Two brackets hold the push bar of a tool trolley, which makes 6,000 a year. Each is fixed to the flat outside of a sheet-steel post by a single M6 screw, and that screw's centre on the post's face is the datum. The bar is a steel tube of 22.2 mm diameter running across the trolley, centred 61.5 mm out and 44 mm up. A worktop overhangs the post by 4 mm, with its underside 34 mm up. The user leans on the bar or pushes it toward the trolley with 250 N, and a hand near one end can put nearly all of it on one bracket. Bare hands touch it daily, indoors.

With one screw, the bracket must resist tipping by bearing on the post below it. I let the foot run 19 mm below the screw, so 250 N leaning on the bar pulls the screw with 250 x 61.5/19 = 810 N, easy for M6.

The shape is a strip 30 mm wide and 3.42 mm thick with one bend. From the knee, below the worktop, the arm rises at 22 degrees and ends against the tube, where it is welded.

The weakest section is at the 6.6 mm screw hole: 250 x 59.8 N·mm over 45.6 mm³ is 328 MPa. Ordinary S235 would yield there, so the steel is S355, with a margin of 8%.

It is laser cut, folded, then tumbled to take off sharp edges, and its lower corners are rounded to 4 mm. Powder coating follows once the bar is welded on.

The part in CadQuery (millimetres):

```python
"""Handle bracket. The origin is on the post's face at the foot's lower edge, 19 mm below the screw's centre; the arm reaches toward -x."""

from math import atan2, cos, hypot, sin
import cadquery as cq

BAR = 3.42
LENGTH = 635
OVERHANG = 4
END_X = LENGTH / 2 - OVERHANG
HANDLE_X = -375
HANDLE_Z = 788
TUBE = 22.225
BRACKET_W = 30
BRACKET_Z = (725, 763)
HANDLE_SCREW_Z = 744
M6_CLEAR = 6.6

ARM_RUN, ARM_RISE = -HANDLE_X - END_X, HANDLE_Z - BRACKET_Z[1]
ARM_ANGLE = atan2(ARM_RISE, ARM_RUN)
ARM_L = hypot(ARM_RUN, ARM_RISE) - TUBE / 2
KNEE_Z = BRACKET_Z[1] - BRACKET_Z[0] + BAR / 2 / cos(ARM_ANGLE)
ARM_END = (-ARM_L * cos(ARM_ANGLE) + BAR / 2 * sin(ARM_ANGLE),
           BRACKET_Z[1] - BRACKET_Z[0] + ARM_L * sin(ARM_ANGLE) + BAR / 2 * cos(ARM_ANGLE))
INNER_KNEE_Z = KNEE_Z - BAR * cos(ARM_ANGLE) / (1 + sin(ARM_ANGLE))
INNER_END = (ARM_END[0] - BAR * sin(ARM_ANGLE), ARM_END[1] - BAR * cos(ARM_ANGLE))
BRACKET_CORNER = 4

result = (
    cq.Workplane("XZ")
    .polyline([(0, 0), (0, KNEE_Z), ARM_END, INNER_END, (-BAR, INNER_KNEE_Z), (-BAR, 0)])
    .close()
    .extrude(BRACKET_W / 2, both=True)
    # the bend, outside and inside
    .edges(cq.selectors.NearestToPointSelector((0, 0, KNEE_Z)))
    .fillet(2 * BAR)
    .edges(cq.selectors.NearestToPointSelector((-BAR, 0, INNER_KNEE_Z)))
    .fillet(BAR)
    # the bottom corners
    .edges("|X")
    .edges("<Z")
    .fillet(BRACKET_CORNER)
    # the handle screw
    .copyWorkplane(cq.Workplane("YZ"))
    .pushPoints([(0, HANDLE_SCREW_Z - BRACKET_Z[0])])
    .hole(M6_CLEAR, 2 * BAR)
)
```
